Radio-frequency current of up to 11 A at 13.56 MHz must pass from a feedthrough in the roof of a plasma chamber to the uppermost shelf below it. The datum is the point on the shelf's upper face midway between two M4 clearance holes, which lie 16 mm apart from front to rear: the 8 mm threaded conductor hangs 3 mm further left, the lower face of its upper nut is 78.6 mm up, and a washer and a second nut clamp from below. The shelf slides in from the front with this part already on it, and heats to 185 °C, which moves the holes about 0.4 mm sideways; the earthed side wall is 45.5 mm to the left and the roof 104 mm up, bare live metal keeps 12 mm from both, oxygen plasma surrounds it all, and 150 are built a year.

I make this link as a C of 5052 strip, laser cut and folded, 30 mm wide and 2 mm thick. It stays bare, because both ends are contacts and aluminium stands oxygen plasma.

At 13.56 MHz the current keeps to a skin about 0.03 mm deep, so the strip's surface counts and not its thickness. Over a path of 0.13 m and a girth of 0.064 m the resistance is 5 x 10⁻⁸ x 0.13 / (3 x 10⁻⁵ x 0.064) = 0.0034 ohm, and the loss 11² x 0.0034 = 0.4 W.

The upright part stands to the left, 14.5 mm from the wall, and both arms point to the chamber's middle, where a key can reach the screws. The C also bends as the shelf grows: 0.4 mm takes at most 12 x 69,000 x 20 x 0.4 / 76.6³ = 15 N.

The lower arm has two 4.5 mm holes. The upper arm has a slot 8.6 mm wide, open to the rear, so it slides onto the conductor as the shelf goes in, and the washer and lower nut follow from below. With a bend of 90° the arm's top would be 78.6 mm up, level with the upper nut's lower face, and would have no clearance to pass under it. The upper bend is therefore 93°, so that the arm slopes down toward its tip: at the nut's near edge, 20 mm from the upright, it passes 20 x tan 3° = 1 mm below, and the lower nut draws it up.

The model, in build123d:

```python
"""Feed strap."""

from build123d import *

X, Y, Z = Vector(1, 0, 0), Vector(0, 1, 0), Vector(0, 0, 1)
ADD, CUT = Mode.ADD, Mode.SUBTRACT
STANDING = (Align.CENTER, Align.CENTER, Align.MIN)
CLEARANCE = {3: 3.4, 4: 4.5, 5: 5.5, 6: 6.6}
NUT_H, WASHER_T = {3: 2.4, 4: 3.2, 5: 4.7, 6: 5.2, 8: 6.8}, {4: 0.8, 5: 1, 6: 1.6, 8: 1.6}
DISC_SPRINGS = {6: (12.5, 0.5, 0.6), 8: (16, 0.6, 0.75)}  # DIN 2093 B: outside, thickness, and height at about 300 N
SHEET = 2
AXIS_Z = 217
ROOM = 305
WALL = 12.5
SHELL = ROOM + 2 * WALL
FLOOR_Z = AXIS_Z - ROOM / 2
ROOF_Z = AXIS_Z + SHELL / 2
SHELF_T = 3
STACK_BASE_T = 8
SPACER_H = 35
RAIL_H = 12
LOW_SHELF_Z = FLOOR_Z + STACK_BASE_T + SPACER_H
RAIL_Z = LOW_SHELF_Z + SHELF_T + 2 * SPACER_H
TOP_SHELF_Z = RAIL_Z + RAIL_H + 2 * SPACER_H
BUS_W = 30
BUS_PITCH = 16
BUS_HOLE = 107
BUS_WEB = 137
BUS_END = 8
FEED_X = -110
FEED_D = 8
FEED_TAB_DROP = 2  # at the upper arm's tip, or 3 degrees: it passes 1 under the upper feed nut, and the lower nut draws it up
BUSH_LOW = -28
FEED_TAB_Z = ROOF_Z + BUSH_LOW - WASHER_T[FEED_D] - 2 * DISC_SPRINGS[FEED_D][2] - NUT_H[FEED_D]


def at(point, way=Z, across=None):
    """A place whose z lies along way, and whose x along across."""
    return Location(Plane(origin=point, x_dir=across or (Y if abs(way.X) > 0.9 else X), z_dir=way))


def span(size, middle=0):
    return middle - size / 2, middle + size / 2


def rods(d, places, way, length, mode=ADD):
    with Locations(*(at(p, way) for p in places)):
        Cylinder(d / 2, length, align=STANDING, mode=mode)


def holes(d, places, way, depth):
    rods(d, places, way, depth, CUT)


def pads(w, h, r, places, way, length, mode=ADD):
    """Round-cornered prisms, w along x (along y where way is x)."""
    with BuildSketch(*(Plane(at(p, way)) for p in places)) as outline:
        if 2 * r >= min(w, h):
            SlotOverall(max(w, h), min(w, h), rotation=90 * (h > w))
        else:
            RectangleRounded(w, h, r)
    extrude(outline.sketch, length, dir=way, mode=mode)


def folded(middle, t, ys, inside=None):
    """Sheet folded along y; middle is the line (x, z) through the middle of its thickness, and inside the bend radius if that isn't t."""
    with BuildSketch(Plane.XZ.offset(-ys[0])) as section:
        with BuildLine():
            FilletPolyline(*middle, radius=(inside or t) + t / 2)
        trace(line_width=t)
    extrude(section.sketch, ys[1] - ys[0], dir=Y)


def bus(height, drop=0):
    """A C of strip left of the shelves, height overall before its upper arm's tip is bent down by drop; x is measured from the chamber's middle."""
    low, high, tip = SHEET / 2, height - SHEET / 2, BUS_HOLE - BUS_END
    folded([(-tip, low), (-BUS_WEB, low), (-BUS_WEB, high), (-tip, high - drop)], SHEET, span(BUS_W))
    holes(CLEARANCE[4], [(-BUS_HOLE, y, 0) for y in span(BUS_PITCH)], Z, SHEET)


height = FEED_TAB_Z - TOP_SHELF_Z - SHELF_T
with BuildPart() as strip:
    bus(height, FEED_TAB_DROP)
    pads(FEED_D + 0.6, BUS_W + FEED_D + 0.6, 5, [(FEED_X, BUS_W / 2, height)], -Z, SHEET + FEED_TAB_DROP, CUT)  # slides onto the conductor

result = strip.part
```
